After each run of a freeze dryer up to 2 litres of water, with a little acetonitrile, melt off a cold coil; this part catches the water and is drawn out forward by hand to be emptied. It slides on two runners, 90 mm either side of the centreline, through a mouth 274 mm wide with 411 mm of depth behind it, and ice on the coil may hang down to 52 mm above the runners. The coil's passes cover 240 mm across, and from 41 to 391 mm behind the mouth, and its two ends leave through the back. Separate flat plates, 1.5 mm thick, are set into the part's two ends to close them; the chamber is under vacuum in use and wiped by hand, and 300 are made a year.

The pan has to lie under the coil's passes, clear the mouth and be carried full without spilling. It is laser-cut from 1.5 mm stainless 304 and folded to a trough, which stands the water and solvent and can take welded ends.

At 268 mm wide it has 3 mm on each side in the mouth, and its inside reaches 12 mm past the coil's outer tubes. At 405 mm long it covers the passes from front to back, with a few millimetres to spare in the chamber.

The walls are 47 mm high, 5 mm below the lowest ice. Two litres stand only 2,000,000 / (265 x 402) = 19 mm deep, so about 27 mm of wall is left against slopping.

The floor and both long sides are one sheet, so no seam runs along the pan's length, and the folds, 1.5 mm in radius inside, can be wiped clean.

CAD program (CadQuery, mm):

```python
"""Drain pan."""

import cadquery as cq

SHEET = 1.5
PAN_W = 268
PAN_H = 47
PAN_L = 405

t = SHEET
length = PAN_L
radius = 2 * t

outside = (
    cq.Workplane("XY")
    .box(PAN_W, length, PAN_H, centered=(True, False, False))
    .edges("|Y and <Z")
    .fillet(radius)
)
inside = (
    cq.Workplane("XY", origin=(0, 0, t))
    .box(PAN_W - 2 * t, length, PAN_H - t, centered=(True, False, False))
    .edges("|Y and <Z")
    .fillet(radius - t)
)

result = outside.cut(inside)
```
